Close the open end of a motor can (28.1 mm inside, 30.5 mm outside) and hold its rear bearing and brush gear, live at 30 V and near 80 °C. The can's rim, the datum, has four tabs 2.8 mm wide, 90° apart, in slots 7.8 mm wide and 3.2 mm deep, one slot 2 mm wider; the tabs bend inward over this part. It takes a 6 × 4 mm bush from 0.3 mm inside the rim to 3.7 mm outside, two folded brush boxes opposite each other at 45° to the tabs, their brushes sliding 1.3 mm inside the rim and their tabs folded over from outside at 8.3 to 11 mm radius and their end walls, 2.3 mm wide, let in at 12.25 to 12.55 mm, two terminals, 2.8 × 0.5 mm, at 10.1 mm radius, 90° from the brushes, and two capacitors, whose 0.4 mm earth leads pass out to the can 23° from the terminals; 200,000 a year.

Sparks and live brass call for a flame-retardant insulator, so this is PA6-GF30 V0, moulded and parted at the can's rim.

Four posts inside the can centre the cap with 0.05 mm of play per side. Keys beside them enter the slots, and one wider key allows only one position. Between the keys are notches with 15° ramps, on which the can's tabs are bent down.

The plate is 2.5 mm thick. A boss outside it gives the bush its length; crush ribs centre the bush, and a 3.9 mm hole leaves a ledge that stops it. Each brush slides on a raised pad. Behind the pad a pocket 1.5 mm deep gives room to fold the box's tabs, and slots lead them through. The terminals' slots are 0.04 mm tight. The face also has two pairs of slits and four small holes.

CAD program (build123d, mm):

```python
"""Brush cap. The can's rim is at z = -43.3 and its closed end at z = 0, so +z points into the can; x runs along the brushes."""

from math import radians, tan
from build123d import *

DRAFT, FRONT_DRAFT, BORE_DRAFT = 1, 2, 0.6
LEAD_IN = 0.3
GRIP = 0.04
CRUSH_RIBS, CRUSH_R, CRUSH_GRIP, CRUSH_ROOM = 8, 0.6, 0.09, 0.1  # ribs that centre and grip a round part in a moulded or sintered bore with little hoop stress
BUSH_OVER = 0.02  # sintered bushes are sold this much oversize (r6), for an H7 seat; a sizing mandrel presses them in
CAN_D = 30.5
CAN_L = 43.3
CAN_T = 1.2
CAP_TURN = 74  # the brushes' line; only its 45 degrees to the tabs' line count here
CAN_TURN = CAP_TURN - 45  # the tabs' line
TAB_BEND = 15
SLOT_L = 3.2
ODD_TAB, ODD_KEY = 270, 2  # beside this tab one slot and its key are wider, so that the cap fits one way only
REAR_BUSH_D = 6
REAR_BUSH_Z = -47
CAP_D, CAP_T = 30, 2.5
CAP_BOSS_D, CAP_BOSS_TOP_D, CAP_BOSS_H, CAP_HOLE = 11, 9.8, 2.1, 3.9
NOTCH_W, NOTCH_R = 3, 11.9
KEY_W, KEY_L = 2.1, 2.1
POST_R, POST_W, POST_L, POST_PLAY = 10.9, 5, 3.1, 0.05
WINDOW_W, WINDOW_IN, WINDOW_OUT, WINDOW_DEPTH = 6.4, 5.7, 13.3, 1.5
SLIT_ANGLE, SLIT_W, SLIT_R = -24, 1.1, 11.4
EARTH_ANGLE, EARTH_W, EARTH_R = 113, 0.8, 13.2  # slit for a capacitor's earth lead
VENTS = ((109, 12, 1.9), (62, 8.6, 2.2))  # angle, radius, diameter; each has a twin opposite
BRUSH_W = 3
BRUSH_PAD = 1.3
BRUSH_PLAY = 0.05
BOX_T = 0.3
BOX_IN = 4.2
BOX_END = 12.25
BOX_END_W = 2.3
BOX_TAB_IN = 8.3
BOX_TAB_OUT = 11
BOX_SLOT = 1.1
TERMINAL_R = 10.1
TERMINAL_W = 2.8
TERMINAL_T = 0.5
SLOPE, FRONT_SLOPE, BORE_SLOPE = (tan(radians(angle)) for angle in (DRAFT, FRONT_DRAFT, BORE_DRAFT))
CAN_R, CAN_IN = CAN_D / 2, CAN_D / 2 - CAN_T
TAB_Z = SLOT_L - CAN_L
CAP_FACE = -CAN_L - CAP_T
WINDOW_FLOOR = CAP_FACE + WINDOW_DEPTH
BRUSH_Z = BRUSH_PAD - CAN_L
BOX_HALF = BRUSH_W / 2 + BRUSH_PLAY
UP = (Align.CENTER, Align.CENTER, Align.MIN)
DOWN = (Align.CENTER, Align.CENTER, Align.MAX)
OUTWARD = (Align.MIN, Align.CENTER, Align.MIN)


def section(*corners, plane=Plane.XZ):
    """A closed outline through (r, z) corners; a third number rounds that corner."""
    with BuildSketch() as flat:
        Polygon(*[c[:2] for c in corners], align=None)
        for r, z, radius in (c for c in corners if len(c) == 3):
            fillet(flat.vertices().sort_by_distance((r, z, 0))[0], radius)
    return plane * flat.sketch


def mouth(d, z, way, size=LEAD_IN):
    """The lead-in of a bore that opens at z toward way (+1 or -1)."""
    with BuildPart() as cone:
        with Locations(Plane(origin=(0, 0, z), z_dir=(0, 0, -way))):
            Cone(d / 2 + size, d / 2 - 0.1, size + 0.1, align=UP)
    return cone.part


def ribbed_seat(d, z, length, grip=CRUSH_GRIP, ribs=CRUSH_RIBS, rib_r=CRUSH_R, lead_in=LEAD_IN):
    """A bore with crush ribs and a lead-in. From its floor at z it opens upward, or downward if length is negative."""
    with BuildPart() as seat:
        with BuildSketch(Plane.XY.offset(z)):
            Circle((d + CRUSH_ROOM) / 2)
            with PolarLocations((d - grip) / 2 + rib_r, ribs):
                Circle(rib_r, mode=Mode.SUBTRACT)
        extrude(amount=length)
        add(mouth(d, z + length, 1 if length > 0 else -1, lead_in))
    return seat.part


def cap_windows():
    """The two pockets in which the brush boxes' tabs are folded over."""
    with BuildPart() as windows:
        with BuildSketch(Plane.XY.offset(CAP_FACE)):
            with PolarLocations(WINDOW_IN, 2):
                Rectangle(CAP_D / 2, WINDOW_W, align=(Align.MIN, Align.CENTER))
            Circle(WINDOW_OUT + 0.2, mode=Mode.INTERSECT)
        extrude(amount=WINDOW_DEPTH)
    return windows.part


def cap_notches():
    """The four notches, with the ramps on which the can's tabs are bent down."""
    lean = tan(radians(TAB_BEND))
    with BuildPart() as notch:
        revolve(Rot(0, 0, -20) * section((NOTCH_R, CAP_FACE), (CAN_R + 1, CAP_FACE), (CAN_R + 1, TAB_Z), (CAN_IN, TAB_Z), (CAN_IN - SLOT_L * lean, -CAN_L), (NOTCH_R, -CAN_L)), Axis.Z, 40)
        Box(2 * CAN_D, NOTCH_W, 4 * CAN_L, mode=Mode.INTERSECT)
    with BuildPart() as notches:
        with PolarLocations(0, 4, 45):
            add(notch.part)
    return notches.part


spigot, top = CAN_IN - POST_PLAY, CAP_FACE - CAP_BOSS_H
with BuildPart() as post:  # centres the cap in the can; its two keys enter the can's slots
    with Locations((POST_R, 0, -CAN_L)):
        Box(CAN_R, POST_W, POST_L, align=OUTWARD)
    Cylinder(spigot, 4 * CAN_L, mode=Mode.INTERSECT)
    with Locations((spigot - 1.4, 0, -CAN_L)):
        Box(CAN_R, NOTCH_W + 2 * KEY_W, KEY_L, align=OUTWARD)
    Cylinder(CAP_D / 2, 4 * CAN_L, mode=Mode.INTERSECT)
with BuildPart() as odd_key:
    with Locations((spigot - 1.4, NOTCH_W / 2 + KEY_W, -CAN_L)):
        Box(CAN_R, 2 * ODD_KEY, KEY_L, align=OUTWARD)
    Cylinder(CAP_D / 2, 4 * CAN_L, mode=Mode.INTERSECT)
with BuildPart() as cap:
    revolve(section((0, -CAN_L), (CAP_D / 2, -CAN_L), (CAP_D / 2 - SLOPE * CAP_T, CAP_FACE, 0.2), (CAP_BOSS_D / 2, CAP_FACE), (CAP_BOSS_TOP_D / 2, top, 0.5), (0, top)), Axis.Z)
    with PolarLocations(0, 4, 45):
        add(post.part)
    with PolarLocations(0, 1, ODD_TAB + CAN_TURN - CAP_TURN):
        add(odd_key.part)
    with Locations((0, 0, -CAN_L)):
        with PolarLocations(BOX_IN, 2):  # pads on which the brushes slide
            Box(WINDOW_OUT + 0.2 - BOX_IN, WINDOW_W + 0.8, BRUSH_PAD, align=OUTWARD)
    add(cap_notches(), mode=Mode.SUBTRACT)
    add(cap_windows(), mode=Mode.SUBTRACT)
    with BuildSketch(Plane.XY.offset(WINDOW_FLOOR)):  # slots for the brush boxes' tabs and end walls
        with PolarLocations(0, 2):
            with Locations(*[((BOX_TAB_IN + BOX_TAB_OUT) / 2, side * (BOX_HALF + BOX_SLOT / 2)) for side in (-1, 1)]):
                Rectangle(BOX_TAB_OUT - BOX_TAB_IN + 0.2, BOX_SLOT)
            with Locations((BOX_END + BOX_T - BOX_SLOT / 2 + 0.2, 0)):
                Rectangle(BOX_SLOT, BOX_END_W + 0.2)
    extrude(amount=BRUSH_Z - WINDOW_FLOOR, mode=Mode.SUBTRACT)
    chamfer([e for e in cap.edges().filter_by(Axis.X) if abs(e.center().Z - WINDOW_FLOOR) < 1e-4 and abs(abs(e.center().Y) - BOX_HALF) < 1e-4], 0.2)
    with BuildSketch(Plane.XY.offset(CAP_FACE)):
        for angle, width, r in ((SLIT_ANGLE, SLIT_W, SLIT_R), (EARTH_ANGLE, EARTH_W, EARTH_R)):
            with PolarLocations(r + 3, 2, angle):
                SlotOverall(6, width)
        for angle, r, d in VENTS:
            with PolarLocations(r, 2, angle):
                Circle(d / 2)
        with PolarLocations(TERMINAL_R, 2, 90):
            Rectangle(TERMINAL_T, TERMINAL_W - GRIP)
    extrude(amount=CAP_T, mode=Mode.SUBTRACT)
    add(ribbed_seat(REAR_BUSH_D + BUSH_OVER, REAR_BUSH_Z, -CAN_L - REAR_BUSH_Z), mode=Mode.SUBTRACT)
    with Locations((0, 0, REAR_BUSH_Z)):
        Cylinder(CAP_HOLE / 2, CAP_BOSS_H, align=DOWN, mode=Mode.SUBTRACT)

result = cap.part
```
